- One of four legs under a drone of 26 kg. It joins a skid to a socket on the hull and leans 17° from the vertical, across the skid.
- Datum: skid's axis, measured along the leg.
- Lower end: a clamping tee with a 25 mm bore, from 12 to 54 mm.
- Upper end: a socket with a 25.1 mm bore, from its mouth at 438 mm to its floor at 471 mm. An M4 bolt crosses it at 446 mm, parallel to the skid.
- Load: hard landing on one skid, 380 N vertically at the skid.
- Wet grass, grit, knocks.
- Needed: 200 a year. Every gram counts.

Both ends are round bores of 25 mm, so a plain tube does the job with one saw cut at each end and one cross hole. What remains to choose is alloy and wall.

The worst section is at the socket's mouth. There the vertical load stands 438 × sin 17° = 128 mm off, which makes 49 N m. A 25 × 0.8 mm tube has a section modulus of 357 mm³, so bending makes 137 MPa, and the push along the leg adds 6. I take 7075-T6, which yields near 480 MPa. That lets a leg bear about 1.3 kN before it stays bent, roughly twice what 6061 would. It weighs about 80 g.

The tube is 459 mm long and bottoms in the socket, so the bolt doesn't carry the landing. Its 4.1 mm holes face along the skid, on the neutral line of the bending. Anodising protects the thin wall from wet and grit.

There is no damping in it; a fall faster than a normal landing will bend it.

CAD program (CadQuery, mm):

```python
"""Leg."""

import cadquery as cq

LEG_D = 25
LEG_START = 12
LEG_WALL = 0.8
SLOPE = 474  # from the skid to the flank's underside, which is square to the leg
SOCKET_FLOOR = 3
SOCKET_BOLT = -28
LEG_END = SLOPE - SOCKET_FLOOR
d = LEG_D
wall = LEG_WALL
start = LEG_START
end = LEG_END
hole_d = 4.1

length = (
    cq.Workplane("XY")
    .workplane(offset=start)
    .circle(d / 2)
    .circle(d / 2 - wall)
    .extrude(end - start)
)
holes = (
    cq.Workplane("YZ", origin=(0, 0, SLOPE + SOCKET_BOLT))
    .circle(hole_d / 2)
    .extrude(d, both=True)
)

result = length.cut(holes)
```
